Design the pinion that turns with a servo's first wheel and drives its second. It spins on a fixed pin. Measure z from the first wheel's underside; mm.

- Pin: hardened steel, 1.485 diameter
- First wheel: 1.0 thick, z = 0 to 1.0; its centre can be broached to any form up to 4 across
- Second wheel: 50 teeth, module 0.3, 20°, shift −0.28, centre distance 9.20; teeth at z = 1.35 to 2.55
- Reduction to the second wheel: 50:11
- End stops: a fixed bush at z = −0.05, another gear at z = 2.9
- Load: 35 mN m at stall
- Speed: up to 5,200 rpm, greased once for life
- Quantity: 30,000 a year

This part is both gear and bearing. At 5,200 rpm on a hardened pin the bore wants a bearing metal, while the teeth carry 35 mN m/1.65 mm = 21 N. Phosphor bronze does both, so no separate sleeve is needed. It is turned from bar and hobbed.

The 11 teeth have a shift of +0.45. That clears undercut and, together with the wheel's −0.28, gives the 9.20 mm centres. The root is 2.82 mm, leaving 0.66 mm round a 1.5 mm bore that runs with 0.015 mm of play.

The lowest 1.0 mm is turned down from 4.17 to 3.6 mm. What remains of the teeth keys the pinion in the wheel, and the shoulder above sits on the wheel's face. One hobbing pass cuts both gear and key.

At 2.85 mm long, it keeps 0.05 mm of clearance at each end.

The model, in build123d:

```python
"""First pinion."""

from math import acos, cos, pi, radians, sin, tan
from typing import NamedTuple
from build123d import *

BOTTOM_Z = 0.3  # the servo stands on the heads of its case screws
SHELL_Z = BOTTOM_Z + 5.0
DECK_Z = SHELL_Z + 12.8
SEAM_Z = DECK_Z + 6.5


class Gear(NamedTuple):
    module: float
    teeth: int
    shift: float = 0
    backlash: float = 0.015
    pressure_angle: float = 20

    @property
    def pitch_d(self):
        return self.module * self.teeth

    @property
    def tip_d(self):
        return self.pitch_d + 2 * self.module * (1 + self.shift)

    @property
    def root_d(self):
        return self.pitch_d - 2 * self.module * (1.25 - self.shift)


PINION_1 = Gear(0.3, 11, 0.45, 0.02)


def involute(angle):
    return tan(angle) - angle


END_FLOAT = 0.05
GEAR_CHAMFER = 0.1
GEAR_BORE = 1.5
DECK_BUSH_H = 2.15
SPIGOT_1_D = 3.6
WHEEL_1_T = 0.8
WHEEL_2_T = 1.2
WHEEL_1_HUB_H = 0.2
STEP = 0.35
FLOOR_Z = SEAM_Z - 2.0
MOTOR_TOP_Z = FLOOR_Z - 2.0  # underside of the deck's motor pad; the centre pin and its bush are pressed flush with it
GEAR_1_Z = MOTOR_TOP_Z + DECK_BUSH_H + END_FLOAT
SEAT_1 = WHEEL_1_HUB_H + WHEEL_1_T
WHEEL_2_Z = GEAR_1_Z + SEAT_1 + STEP
PINION_3_Z = WHEEL_2_Z + WHEEL_2_T + STEP
PINION_1_H = PINION_3_Z - END_FLOAT - GEAR_1_Z


def level(z):
    return Plane.XY.offset(z)


def polar(radius, angle):
    return radius * cos(angle), radius * sin(angle)


def turned(*profile):
    """A solid of revolution about Z from (diameter, z) corners."""
    with BuildPart() as solid:
        with BuildSketch(Plane.XZ):
            with BuildLine():
                Polyline(*[(d / 2, z) for d, z in profile], close=True)
            make_face()
        revolve(axis=Axis.Z)
    return solid.part


def tooth_gaps(gear):
    """All gaps of an involute gear that has a tooth on +X; their roots are round."""
    alpha = radians(gear.pressure_angle)
    base, root, outer = gear.pitch_d / 2 * cos(alpha), gear.root_d / 2, gear.tip_d / 2 + 0.02
    tooth = (gear.module * (pi / 2 + 2 * gear.shift * tan(alpha)) - gear.backlash) / gear.pitch_d

    def flank(radius, side):
        half_gap = pi / gear.teeth - tooth - involute(alpha) + involute(acos(min(base / radius, 1)))
        return polar(radius, side * half_gap)

    foot = root + gear.module / 4
    start = max(base, foot)
    with BuildSketch() as gap:
        with BuildLine():
            for side in (1, -1):
                Spline(*[flank(start + (outer - start) * share, side) for share in (0, 0.15, 0.4, 0.7, 1)])
                if foot < base:
                    Line(flank(foot, side), flank(base, side))
            ThreePointArc(flank(foot, 1), (root, 0), flank(foot, -1))
            Polyline(flank(outer, 1), (outer + gear.module, 0), flank(outer, -1))
        make_face()
    with BuildSketch() as gaps:
        with PolarLocations(0, gear.teeth, start_angle=180 / gear.teeth):
            add(gap.sketch)
    return gaps.sketch


def teeth_cutter(gear, z0, z1):
    with BuildPart() as cutter:
        with BuildSketch(level(z0)):
            add(tooth_gaps(gear))
        extrude(amount=z1 - z0)
    return cutter.part


def pinion_profile(gear, height, spigot_d, seat):
    """The outside of a pinion's blank, with the spigot for its wheel at z = 0."""
    c, tip = GEAR_CHAMFER, gear.tip_d
    return [(spigot_d - 4 * c, 0), (spigot_d, 2 * c), (spigot_d, seat), (tip, seat), (tip, height - c), (tip - 2 * c, height)]


def chamfered_bore(d, height):
    """The corners of a through bore, from the top down."""
    c = GEAR_CHAMFER
    return [(d + 2 * c, height), (d, height - c), (d, c), (d + 2 * c, 0)]


gear = PINION_1
height = PINION_1_H
spigot_d = SPIGOT_1_D
seat = SEAT_1
bore_d = GEAR_BORE

with BuildPart() as part:
    add(turned(*pinion_profile(gear, height, spigot_d, seat), *chamfered_bore(bore_d, height)))
    add(teeth_cutter(gear, 0, height), mode=Mode.SUBTRACT)

result = part.part
```
